Needed: the top of an outrunner's rotor for a racing quadcopter, 800 a year. It joins shaft, magnet ring and propeller. Heights are from the motor's mounting face.

- Shaft: a 5.03 mm seat above a 7 mm collar, whose top is at 16.3 mm.
- Propeller: its hub, 13.8 mm across, is clamped down at 19.5 mm by a nut on the shaft.
- Steel ring: 26 mm bore, 28 mm outside, top edge at 15.7 mm; it needs a tight, true seat.
- Fourteen magnets inside the ring, each 21 degrees wide, between radii of 11.25 and 12.95 mm, tops at 14.6 mm. They must be evenly spaced.
- The still windings reach 15.9 mm high, out to a radius of 10.1 mm, and need cooling air.
- It passes on 0.19 N m at 28,500 rpm, and must leave room for balancing putty.

At 28,500 rpm the bell must be light and true. It is 7075-T6, with the ring's spigot and the shaft's bore cut in one chucking.

The spigot is 26.04 mm across and 3.6 mm long, so the ring presses on 0.04 mm tight. Fourteen pockets, 2.5 mm deep and 21.5 degrees wide, are milled into it. The teeth left between them space the magnets to half a degree, and back up the press fit in torque.

The hub is 3.2 mm high between collar and propeller, so the nut clamps it solid and the thrust doesn't hang on the press fit. Five spokes widen from the hub to the rim, and the windows between them let air down to the windings. The ceiling at 16.3 mm clears these by 0.4 mm. Between the spokes the rim is milled flat, which saves weight far from the axis. Inside the spigot, a 23.5 mm bore holds the putty against the spin.

The part in build123d (millimetres):

```python
"""Bell."""

import functools
import math
from build123d import *

LEAD_IN = 0.3
STATOR_D = 22
STATOR_H = 7
STATOR_Z = 7.6
POLES = 14
MAGNET_ANGLE = 21
BELL_D = 28
RING_ID = 26
RING_TOP = 15.7
RING_EDGE, RING_PRESS = 0.2, 0.04  # the ring is pressed on the bell's spigot and its teeth
COMB_H, MAGNET_PLAY = 2.5, 0.5  # a tooth of the bell stands between each two magnets: its height, and a magnet's play in degrees
BELL_ID, BELL_CEILING = 23.5, 16.3
RIM_TOP, BROW, HUB_D, PROP_SEAT = 16.6, (12, 17.8), 10, 19.5
SPOKES, SPOKE_W, WINDOW_R, WINDOW_FILLET = 5, (2.6, 4.6), (4.9, 11.7), (1.6, 1.3)
RELIEF_Z, RELIEF_FROM = 16.9, 9  # between the spokes the rim is milled flat
FLUTE_D, FLUTE_DEEP, FLUTE_R, FLUTE_SPREAD = 1.5, 0.25, (6, 11.4), (0.45, 1.15)
SHAFT_D = 5


def polar(r, angle):
    return r * math.cos(math.radians(angle)), r * math.sin(math.radians(angle))


def turned(profile, mode=Mode.ADD):
    """Revolves a profile of (radius, height) about z."""
    with BuildSketch(Plane.XZ, mode=Mode.PRIVATE) as section:
        Polygon(*profile, align=None)
    revolve(section.sketch, Axis.Z, mode=mode)


def sector(inner, outer, angle):
    with BuildSketch(mode=Mode.PRIVATE) as piece:
        with BuildLine():
            a, b = CenterArc((0, 0), inner, -angle / 2, angle), CenterArc((0, 0), outer, -angle / 2, angle)
            Line(a @ 0, b @ 0)
            Line(a @ 1, b @ 1)
        make_face()
    return piece.sketch


SPIGOT_Z = STATOR_Z + STATOR_H
SPIGOT_R, COMB_Z, POCKET_ANGLE = (RING_ID + RING_PRESS) / 2, SPIGOT_Z - COMB_H, MAGNET_ANGLE + MAGNET_PLAY
BELL_CROWN = [(BELL_D / 2, RIM_TOP - 0.3), (BELL_D / 2 - 0.4, RIM_TOP + 0.2), BROW, (HUB_D / 2, PROP_SEAT)]


def crown_height(r):
    return PROP_SEAT + (r - HUB_D / 2) * (BROW[1] - PROP_SEAT) / (BROW[0] - HUB_D / 2)


@functools.cache
def bell_window():
    """The window between the spoke on +x and the next one."""
    with BuildSketch(mode=Mode.PRIVATE) as window:
        Circle(WINDOW_R[1])
        Circle(WINDOW_R[0], mode=Mode.SUBTRACT)
        with PolarLocations(0, SPOKES):
            Polygon((WINDOW_R[0] - 1, -SPOKE_W[0] / 2), (BROW[0], -SPOKE_W[1] / 2), (BROW[0], SPOKE_W[1] / 2), (WINDOW_R[0] - 1, SPOKE_W[0] / 2), align=None, mode=Mode.SUBTRACT)
        fillet([v for v in window.vertices() if math.hypot(v.X, v.Y) > sum(WINDOW_R) / 2], WINDOW_FILLET[1])
        fillet([v for v in window.vertices() if math.hypot(v.X, v.Y) < sum(WINDOW_R) / 2], WINDOW_FILLET[0])
    return window.faces().sort_by_distance(polar(8, 180 / SPOKES))[0]


def spoke_half(r):
    """Half the width of a spoke at this radius."""
    return (SPOKE_W[0] + (SPOKE_W[1] - SPOKE_W[0]) * (r - WINDOW_R[0] + 1) / (BROW[0] - WINDOW_R[0] + 1)) / 2


def flute_path(side):
    """The centre of the ball that cuts a flute along the spoke on +x."""
    return [Vector(r, side * y, crown_height(math.hypot(r, y)) + FLUTE_D / 2 - FLUTE_DEEP) for r, y in zip(FLUTE_R, FLUTE_SPREAD)]


with BuildPart() as flutes:
    for side in (-1, 1):
        a, b = flute_path(side)
        with BuildSketch(Plane((a + b) / 2, x_dir=b - a, z_dir=(b - a).cross(Vector(0, 0, -1)))):
            SlotCenterToCenter((b - a).length, FLUTE_D)
            split(bisect_by=Plane.XZ)
        revolve(axis=Axis(a, b - a))
with BuildPart() as bell:
    turned([(SHAFT_D / 2, BELL_CEILING + LEAD_IN), (SHAFT_D / 2 + LEAD_IN, BELL_CEILING), (BELL_ID / 2, BELL_CEILING), (BELL_ID / 2, COMB_Z), (SPIGOT_R - RING_EDGE, COMB_Z),
            (SPIGOT_R, COMB_Z + RING_EDGE), (SPIGOT_R, RING_TOP), (BELL_D / 2, RING_TOP), *BELL_CROWN, (SHAFT_D / 2, PROP_SEAT)])
    pocket = sector(STATOR_D / 2, BELL_D / 2, POCKET_ANGLE)
    with BuildSketch(Plane.XY.offset(SPIGOT_Z)):  # the magnets' pockets
        with PolarLocations(0, POLES):
            add(pocket)
    extrude(amount=-COMB_H, mode=Mode.SUBTRACT)
    with BuildSketch():
        with PolarLocations(0, SPOKES):
            add(bell_window())
    extrude(amount=PROP_SEAT, mode=Mode.SUBTRACT)
    with BuildSketch(Plane.XY.offset(RELIEF_Z)):
        Circle(BELL_D / 2)
        Circle(RELIEF_FROM, mode=Mode.SUBTRACT)
        with PolarLocations(0, SPOKES):
            Polygon(*[(r, side * spoke_half(r)) for r, side in ((WINDOW_R[0], -1), (BELL_D, -1), (BELL_D, 1), (WINDOW_R[0], 1))], align=None, mode=Mode.SUBTRACT)
    extrude(amount=PROP_SEAT - RELIEF_Z, mode=Mode.SUBTRACT)
    with PolarLocations(0, SPOKES):
        add(flutes.part, mode=Mode.SUBTRACT)

result = bell.part
```
